We need the upper plate of a welded box beam that clamps sheet along a 3100 mm bend line, 60 a year. Measured from the beam's middle, the bend line and the blade's edge below, it lies 258 mm up on four ribs and on a 10 mm back plate whose rear is 420 mm behind the bend line; it runs between end plates at ±1646 mm, which reach 440 mm back and 288 mm up, and meets a front plate whose rear face leans back at 50° to the level, 283 mm behind the bend line at that height. Rods pull the beam's ends down with 67.5 kN each at ±1798.5 mm while the sheet pushes up evenly, a stiffening bar stands on the plate out to ±1350 mm, and the finished beam of about 1 t is lifted by four eye bolts, two in this plate and two in the slide blocks on the beam's ends, at ±1762 mm and 175 mm behind the bend line.

The beam bows upward, so its top is in tension. The moment in the middle is 67.5 kN x (1.80 - 0.775) m = 69 kN·m. Over the 182 mm between top and floor that is about 380 kN, and this plate alone would carry it at some 137 MPa. Strength is therefore no problem in S355.

At 60 a year I laser cut it from 20 mm plate, 3292 mm long. The front edge is bevelled at 50° to lie on the sloping plate; a square edge would leave a gap of 20/tan 50° = 17 mm on one side of the seam. The rear edge stands 10 mm past the back plate, which gives that fillet a ledge.

Two M16 threads for eye bolts go right through at ±1450 mm, 100 mm outside the stiffening bar's ends. They are tapped after stress relief. The beam must hang on these two and the two in the slide blocks together: its centre of gravity lies between the two pairs, and on this plate's pair alone it would tip.

The model, in CadQuery:

```python
"""Clamp beam top.

x runs from the beam's middle, y from the bend line to the rear, z up from the workshop floor, 940 mm below the blade's edge.
"""

from math import radians, sin, tan
import cadquery as cq

SIDES = (-1, 1)  # left, right
LIFT_D = 16
TABLE_Z = 910
OPENING = 30
NOSE_Y = 0.5
NOSE_LAND = 1
NOSE_ANGLE = 35
BLADE_H = 26
BLADE_Z = TABLE_Z + OPENING
SEAT_Z = BLADE_Z + BLADE_H
SEAT_Y = NOSE_Y + (BLADE_H - NOSE_LAND) / tan(radians(NOSE_ANGLE))
FACE_ANGLE = 50
FACE_T = 40
END_IN = 1646
CLAMP_BOX_TOP = 1218
CLAMP_BOX_REAR = 430
CLAMP_BOX_T = 20
CLAMP_LIFT = (1450, 370)


def behind_face(z):
    """y of the sloping plate's back at this height."""
    return SEAT_Y + FACE_T / sin(radians(FACE_ANGLE)) + (z - SEAT_Z) / tan(radians(FACE_ANGLE))


def clamp_box_plate(z, top):
    return (
        cq.Workplane("YZ")
        .polyline([(behind_face(z), z), (CLAMP_BOX_REAR, z), (CLAMP_BOX_REAR, top), (behind_face(top), top)])
        .close()
        .extrude(END_IN, both=True)
    )


lift_holes = (
    cq.Workplane("XY", origin=(0, 0, CLAMP_BOX_TOP))
    .pushPoints([(s * CLAMP_LIFT[0], CLAMP_LIFT[1]) for s in SIDES])
    .circle(LIFT_D / 2)
    .extrude(-CLAMP_BOX_T)
)

result = clamp_box_plate(CLAMP_BOX_TOP - CLAMP_BOX_T, CLAMP_BOX_TOP).cut(lift_holes)
```
